In our flooded thruster motor the magnet ring, the shaft and the propeller all meet in one disc. That disc is yours: seven per vehicle, 280 a year, running in seawater and silt.

Work from the thrust face, which runs against a plastic bush flange, 12 mm outside, and pushes on it with up to 70 N when driving ahead. The stainless shaft is pressed in, 6.03 mm at its seat, and its 9 mm head sits 4.85 mm behind the thrust face. The magnet ring is glued on; its seat is 35 mm in bore and 4 mm long, ending level with the shaft's head seat. The propeller bolts to the rear face with two M3 screws on a 12 mm radius. It covers that face, but it and the tail cone behind it have four 6 mm holes for water, on a 12.5 mm radius at 45° to the screws.

Peak torque is 0.9 N m, top speed 2,200 rpm. Water must be able to flush grit out of the motor's air gap, which lies between 15 and 15.5 mm radius. No anode can reach a spinning part.

No anode reaches it, so aluminium is out, and 316 matches the shaft that is pressed into it. It is turned, with thrust face, magnet seat and bore in one chucking so that the ring runs true.

The body is a disc 4 mm thick and 34.96 mm across, a close fit for glue in the ring. An 11 mm boss rises 0.85 mm to form the thrust face. Its area from 6 to 11 mm carries 70 / 67 = about 1 MPa, which a wet plastic bush should take; wear is to be tested.

Torque goes from the magnets through the disc to the two M3 screws, 900 / 24 = 38 N on each, and bypasses the press fit.

Four 6 mm holes on a 12.5 mm radius reach out to 15.5 mm, the outer edge of the air gap, so grit has a way out and the motor drains. They still leave 2 mm of rim. They sit at 45° to the screws.

The model, in CadQuery:

```python
"""Rotor hub.

z runs along the shaft, toward the thruster's nose; the thrust face looks up at z = -25.15, and the propeller's face lies at z = -30.
"""

import cadquery as cq

SIDES = (1, -1)  # the propeller's screws, on either side of the shaft
LEAD_IN = 0.5
STACK_L = 30
END_TURNS = 3
STATOR_Z = 12.5
STATOR_L = STACK_L + 2 * END_TURNS
TUBE_END = STATOR_Z - STATOR_L - 0.5
RING_SEAT = 35
HUB_Z, HUB_T, HUB_SCREW_R, HUB_BOSS = TUBE_END - 2, 4, 12, 11
FLUSH_D, FLUSH_R = 6, 12.5  # four holes through hub, propeller and tail cone reach out to the air gap: water runs past the winding, grit washes out and the motor drains
HUB_END = HUB_Z - HUB_T
BUSH_BORE = 6
BUSH_T = 1
END_PLAY = 0.15

HUB_FACE = TUBE_END - BUSH_T - END_PLAY
HUB_OUTSIDE = [(RING_SEAT / 2 - 0.02, HUB_END), (RING_SEAT / 2 - 0.02, HUB_Z - LEAD_IN), (RING_SEAT / 2 - 0.02 - LEAD_IN, HUB_Z), (HUB_BOSS / 2, HUB_Z), (HUB_BOSS / 2, HUB_FACE)]

hub = (
    cq.Workplane("XZ")
    .polyline([(BUSH_BORE / 2, HUB_END + LEAD_IN), (BUSH_BORE / 2 + LEAD_IN, HUB_END), *HUB_OUTSIDE, (BUSH_BORE / 2, HUB_FACE)])
    .close()
    .revolve(360, (0, 0, 0), (0, 1, 0))
    .copyWorkplane(cq.Workplane("XY", origin=(0, 0, HUB_Z)))
    .pushPoints([(side * HUB_SCREW_R, 0) for side in SIDES])
    .hole(3, HUB_T)
    .polarArray(FLUSH_R, 45, 360, 4)
    .hole(FLUSH_D, HUB_T)
)

result = hub
```
